For transport, a drone's arm folds back along the body, where a sprung lock pin at the next corner must catch it. This part is the lower half of a clamp on the arm tube and offers the pin its eye.

Datum: the clamp's middle on the tube's axis; x outward along the tube, z up, hinge side at -y.

- Tube 30 mm outside. A 3 x 8 mm pin through its underside at x = 0 fixes the angle.
- Upper clamp half: two 2.9 mm tapping screws at y = ±20.5 mm, reaching down to z = -10 mm.
- Lock pin: 5.9 mm, axis at x = 10.3, y = -31 mm. It is lifted 8 mm, clear of the slot, while the arm swings in, and then drops into the eye.
- It crosses a slot between z = -24.1 and -31.6 mm, which leans 3.7 degrees to the tube. The slot reaches 6.5 mm beyond the pin.
- Load: an arm and motor of about 1 kg, with carrying jolts.
- Outdoors; 400 a year.

The eye sits low, to one side and 3.7 degrees off the tube's square, while the load is small. Milled from solid, that would take several set-ups and waste most of the block. Printed PA12 gives it in one piece.

The clamp body is 9 mm wide. It reaches down to z = -30 mm on the eye's side and slopes away on the other, where nothing hangs. Its upper face stops 0.4 mm short of the tube's centre line, so the screws can draw the halves tight. The 2.3 mm pilot holes give the screws over 9 mm of nylon. A 3.05 mm hole takes the pin that fixes the angle.

The eye is 12.8 mm across and 6 mm thick in the 7.5 mm slot. Its rims are chamfered 1 mm above and below, so a slightly drooping arm still finds the slot. The hole is 6.4 mm, which gives the pin about 0.25 mm all round for errors along the arm.

The model, in build123d:

```python
"""Collar. Its eye is square to the lock pin, and is chamfered to find the slot."""

import math
from build123d import *

BAY_H = 41
LEAD_IN = 0.4
HINGE_R = 154
PIVOT_AT, LOCK_AT = (2, -18), (-6.5, 14)
BARREL_R = 6.5
TONGUE_TOP = 7
LOCK_D = 6
DIHEDRAL, ARM_START = 3.7, 21
TUBE_D = 30
PIN_HOLE = 3.05
COLLAR_PIN_IN = 6
COLLAR_X = 161
COLLAR_W = 9
COLLAR_SCREW_Y = 20.5
COLLAR_DROP = 30
COLLAR_GAP = 0.4
EYE_Y, EYE_T, EYE_CHAMFER = -31, 6, 1
ARMS = range(4)
TOP = (Align.CENTER, Align.CENTER, Align.MAX)


def sin(a):
    return math.sin(math.radians(a))


def cos(a):
    return math.cos(math.radians(a))


def level(z):
    return Plane.XY.offset(z)


def plan(place, x=0, y=0):
    return tuple((place * Pos(x, y)).position)[:2]


def corner(k):
    """Corner k, counted anticlockwise from the front right, on the ground."""
    return Rot(0, 0, 45 + 90 * k) * Pos(HINGE_R, 0, 0)


ARM_IN_HINGE = Pos(ARM_START, 0, BAY_H / 2) * Rot(0, -DIHEDRAL, 0)
LOCKS_AT = [plan(corner(k), *LOCK_AT) for k in ARMS]
NEXT_LOCK = Vector(plan(corner(0).inverse(), *LOCKS_AT[3])) - Vector(PIVOT_AT)
EYE_X = PIVOT_AT[0] + math.sqrt(NEXT_LOCK.length ** 2 - (EYE_Y - PIVOT_AT[1]) ** 2)


def rounded(points):
    """A face through corners (x, y) or (x, y, radius)."""
    spots, marks = [Vector(*p[:2]) for p in points], []
    for i, p in enumerate(points):
        here = spots[i]
        a, b = (spots[i - 1] - here).normalized(), (spots[(i + 1) % len(spots)] - here).normalized()
        r, half = p[2] if len(p) > 2 else 0, a.get_angle(b) / 2
        reach = r * cos(half) / sin(half)
        marks.append((here + a * reach, here + (a + b).normalized() * (r / sin(half) - r) if r else None, here + b * reach))
    edges = []
    for i, (start, middle, end) in enumerate(marks):
        if (start - marks[i - 1][2]).length > 1e-6:
            edges.append(Edge.make_line(marks[i - 1][2], start))
        if middle is not None:
            edges.append(Edge.make_three_point_arc(start, middle, end))
    face = Face(Wire(edges))
    return face if face.normal_at().Z > 0 else -face


def sharp(sketch):
    """The corners of a sketch at which its outline isn't smooth."""
    def ways(v):
        return [e % 0 if (e @ 0 - Vector(v)).length < 1e-5 else -(e % 1) for e in sketch.edges() if not e.is_closed and min((e @ t - Vector(v)).length for t in (0, 1)) < 1e-5]
    return [v for v in sketch.vertices() if len(w := ways(v)) == 2 and w[0].get_angle(w[1]) < 179]


def prism(plane, points, amount, mode=Mode.ADD, both=False):
    extrude(plane * rounded(points), amount, dir=plane.z_dir, both=both, mode=mode)


def holes(plane, spots, d, depth):
    """Round holes that go down from a plane."""
    with Locations(plane), Locations(*spots):
        Cylinder(d / 2, depth, align=TOP, mode=Mode.SUBTRACT)


def seats(plane, spots, d, depth):
    """Holes for a fit, with a lead-in."""
    holes(plane, spots, d, depth)
    with Locations(plane), Locations(*spots):
        Cone(d / 2 - LEAD_IN, d / 2 + LEAD_IN, 2 * LEAD_IN, align=TOP, mode=Mode.SUBTRACT)


COLLAR_SCREWS = [(0, COLLAR_SCREW_Y), (0, -COLLAR_SCREW_Y)]
COLLAR_HALF = COLLAR_SCREW_Y + COLLAR_W / 2

eye = Plane(Pos(-COLLAR_X, 0, 0) * ARM_IN_HINGE.inverse() * Pos(EYE_X, EYE_Y, TONGUE_TOP - EYE_T))
with BuildPart() as part:
    with BuildSketch(eye) as lug:
        Circle(BARREL_R - 0.1)
        add(rounded([(3, 3), (-7.5, 14), (-13, 14), (-13, 7), (-3, -3)]))
        fillet(sharp(lug), 1.5)
    extrude(amount=EYE_T)
    chamfer(part.faces().filter_by(eye).edges(), EYE_CHAMFER)
    seats(eye.offset(EYE_T), [(0, 0)], LOCK_D + 0.4, EYE_T)
    prism(Plane.YZ, [(COLLAR_HALF, -COLLAR_GAP), (-COLLAR_HALF, -COLLAR_GAP), (-COLLAR_HALF, -COLLAR_DROP, 1), (7, -COLLAR_DROP, 3), (COLLAR_HALF, -12, 3)], COLLAR_W / 2, both=True)
    holes(Plane.YZ.offset(COLLAR_W), [(0, 0)], TUBE_D, 2 * COLLAR_W)
    holes(level(0), COLLAR_SCREWS, 2.3, 11)
    holes(level(0), [(0, 0)], PIN_HOLE, TUBE_D / 2 + COLLAR_PIN_IN)

result = part.part
```
